- Carries the vacuum pad that grips a wafer, and joins it to the spindle of a wafer aligner.
- Datum: the spindle's shoulder, on the axis, z up. The shoulder is 19 mm in diameter and squares the part.
- Above it stands a nose 11.98 mm in diameter and 11.5 mm high, with an O-ring at z = 7 that stands out to 12.6 mm when free. Vacuum, 80 kPa below atmosphere, comes up the nose's bore, which ends in an M4 thread.
- A notch in the shoulder, 2.6 mm wide and 9.1 mm from the axis, transmits up to 0.6 N m.
- The pad is 48 mm in diameter and 3 mm thick, its underside at z = 19.5. It has a 4 mm hole in the middle.
- Everything passes through a table opening 51 mm wide.
- The pad must be renewable from above with the module in place.
- Clean air, 15 to 35 °C. 300 a year.

Pad and hub are changed as one piece, so the hub must come off from above and return to the same axis. It is turned from aluminium. The 12 mm bore fits the nose with 0.02 mm of play, and the underside rests on the shoulder.

A hollow M4 screw draws the hub down and passes the vacuum. Its head lies in a counterbore 4.5 mm deep under the bonded pad, whose hole passes the key. When the screw is undone, its 4 mm head rises against the pad and jacks the hub off the nose, so no puller is needed.

The bore's mouth opens to 13 mm over a length of 1.2 mm. The O-ring, 12.6 mm across, slides in there without being cut.

A 2.5 mm pin pressed into the underside enters the shoulder's notch. At full torque it takes 0.6 / 0.0091 = 66 N.

The hub is 48 mm in diameter, which backs the pad right to its rim and leaves 1.5 mm on each side in the opening.

The model, in build123d:

```python
"""Chuck hub."""

from build123d import *

UP = (0, 0, 1)
DOWN = (0, 0, -1)
RIGHT = (1, 0, 0)
REAR = (0, 1, 0)
CLEARANCE = {2.5: 2.9, 3: 3.4, 4: 4.5, 5: 5.5}
COUNTERBORE = {2.5: 5, 3: 6, 4: 8, 5: 10}
PRESS_FIT = 0.02
BASE_T = 10
LONG_POST_H = 265
TABLE_Z, TABLE_T = BASE_T + LONG_POST_H, 8
TABLE_TOP = TABLE_Z + TABLE_T
CARRIAGE_Z = 114
CARRIAGE_H = 35
LIFT_STROKE = 15  # raised, the pad's top stands so far above the table
PLATE_Z = CARRIAGE_Z + CARRIAGE_H
PLATE_T = 6
PLATE_TOP = PLATE_Z + PLATE_T
CYLINDER_L = 37
PISTON_ROD_OUT = 3.5
PISTON_ROD_TOP = PLATE_TOP + CYLINDER_L + PISTON_ROD_OUT + LIFT_STROKE
FLOAT_FLANGE_T = 14
DECK_Z = PISTON_ROD_TOP + FLOAT_FLANGE_T
DECK_T = 6
DECK_TOP = DECK_Z + DECK_T
SPINDLE_BEARING = (12, 24, 6, 15.8)  # 6901: bore, outside, width, inner ring
SPINDLE_D = SPINDLE_BEARING[0]
SPINDLE_COLLAR_H = 1.5
SPINDLE_NOSE_L = 11.5
SHOULDER_H = 4
LEAD_IN, SEAL_LEAD_IN = 0.5, 1.2
LOWER_BEARING_Z, SPACER_L = DECK_TOP - 1, 28.5  # the spindle's lower bearing sits 1 mm deep in the deck
UPPER_BEARING_Z = LOWER_BEARING_Z + SPINDLE_BEARING[2] + SPACER_L
BEARINGS_TOP = UPPER_BEARING_Z + SPINDLE_BEARING[2]
CHUCK_D, CHUCK_TOP, PAD_T = 48, TABLE_TOP + LIFT_STROKE, 3
HUB_Z = BEARINGS_TOP + SPINDLE_COLLAR_H + SHOULDER_H
HUB_H = CHUCK_TOP - PAD_T - HUB_Z
HUB_SEAT, HUB_SCREW_SINK = SPINDLE_NOSE_L + 0.5, 4.5
CHUCK_SCREW = (4, 12)
DRIVE_PIN_D, DRIVE_PIN_L, DRIVE_PIN_OUT, DRIVE_PIN_R = 2.5, 8, 1.8, 9.1  # in the hub, for a notch in the spindle's shoulder


def at(point, way=UP, across=None):
    """A place whose z points along way, and whose x along across."""
    across = across or (REAR if way[0] else RIGHT)
    return Location(Plane(origin=point, x_dir=across, z_dir=way))


def turned(*profile):
    """Revolves a closed profile of (diameter, z) about z."""
    with BuildSketch(Plane.XZ) as section:
        Polygon(*[(d / 2, z) for d, z in profile], align=None)
    revolve(section.sketch, Axis.Z)


def drilled(points, face, d, depth):
    """Holes into the face that looks along face."""
    with Locations(*[at(p, face) for p in points]):
        Cylinder(d / 2, depth, align=(Align.CENTER, Align.CENTER, Align.MAX), mode=Mode.SUBTRACT)


def counterbored(points, face, m, sink, depth):
    drilled(points, face, CLEARANCE[m], depth)
    drilled(points, face, COUNTERBORE[m], sink)


with BuildPart() as hub:
    turned((SPINDLE_D, SEAL_LEAD_IN), (SPINDLE_D + 2 * LEAD_IN, 0), (CHUCK_D - 2 * LEAD_IN, 0), (CHUCK_D, LEAD_IN), (CHUCK_D, HUB_H), (0, HUB_H),
           (0, HUB_SEAT), (SPINDLE_D, HUB_SEAT))  # H7
    counterbored([(0, 0, HUB_H)], UP, CHUCK_SCREW[0], HUB_SCREW_SINK, HUB_H)
    drilled([(0, DRIVE_PIN_R, 0)], DOWN, DRIVE_PIN_D - PRESS_FIT, DRIVE_PIN_L - DRIVE_PIN_OUT)

result = hub.part
```
